- The visible front face of a rail-mounted energy meter. It should look glossy and cover what lies behind it.
- Datum: centre of the front, x right, y up.
- Seat: a flat recess in the front cap, 32.2 x 42.8 mm, corners 1.6 mm, 1 mm deep.
- To be hidden: four openings in the recess floor, 5.2 x 1.3 mm, at (±9, ±19.6).
- Three light posts, 2 mm across, at x 8 and y 11.3, 5.1 and -1.1. They end level with the cap's front.
- A push-button, 2.8 x 5 mm with 0.8 mm corners, at (8, -10), which moves 0.45 mm and must not rub.
- IP30, -25 to +55 °C, near mains parts.
- 100,000 a year.

Gloss over the whole face calls for a polished cavity, and a flat plate is the cheapest shape to polish. I mould it in flame-retardant polycarbonate, 1 mm thick throughout, so it lies flush in the recess and has no thick spots to sink.

At 32 x 42.6 mm it has 0.1 mm of gap all round, and it covers the four openings completely. It is glued down, so it needs no clips that would show through as marks.

The light holes are 2.2 mm, 0.1 mm clear of the posts. The button's hole leaves 0.2 mm a side, enough for free movement and far below the 2.5 mm that IP30 allows. A fan gate on the lower edge is hidden by the cap's rim. The front edge has a 0.2 mm chamfer.

The part in CadQuery (millimetres):

```python
"""Fascia. The origin is the centre of its back; the front is at z = 1."""

import cadquery as cq

PLAY = 0.1
FASCIA, FASCIA_T, FASCIA_R = (32, 42.6), 1, 1.5
PANEL_X, LAMP_Y, LAMP_PITCH, LAMP_D = 8, 5.1, 6.2, 2
BUTTON_Y = -10
BUTTON = (2.8, 5)
BUTTON_R = 0.8
LAMPS = [(PANEL_X, LAMP_Y + k * LAMP_PITCH) for k in (1, 0, -1)]


def panel_holes(lamp):
    lamps = cq.Workplane("XY").pushPoints(LAMPS).circle(lamp / 2).extrude(FASCIA_T)
    button = (
        cq.Workplane("XY")
        .center(PANEL_X, BUTTON_Y)
        .rect(BUTTON[0] + 0.4, BUTTON[1] + 0.4)
        .extrude(FASCIA_T)
        .edges("|Z")
        .fillet(BUTTON_R + 0.2)
    )
    return lamps.union(button)


fascia = (
    cq.Workplane("XY")
    .rect(*FASCIA)
    .extrude(FASCIA_T)
    .edges("|Z")
    .fillet(FASCIA_R)
    .faces(">Z")
    .edges()
    .chamfer(0.2)
    .cut(panel_holes(LAMP_D + 2 * PLAY))
)

result = fascia
```
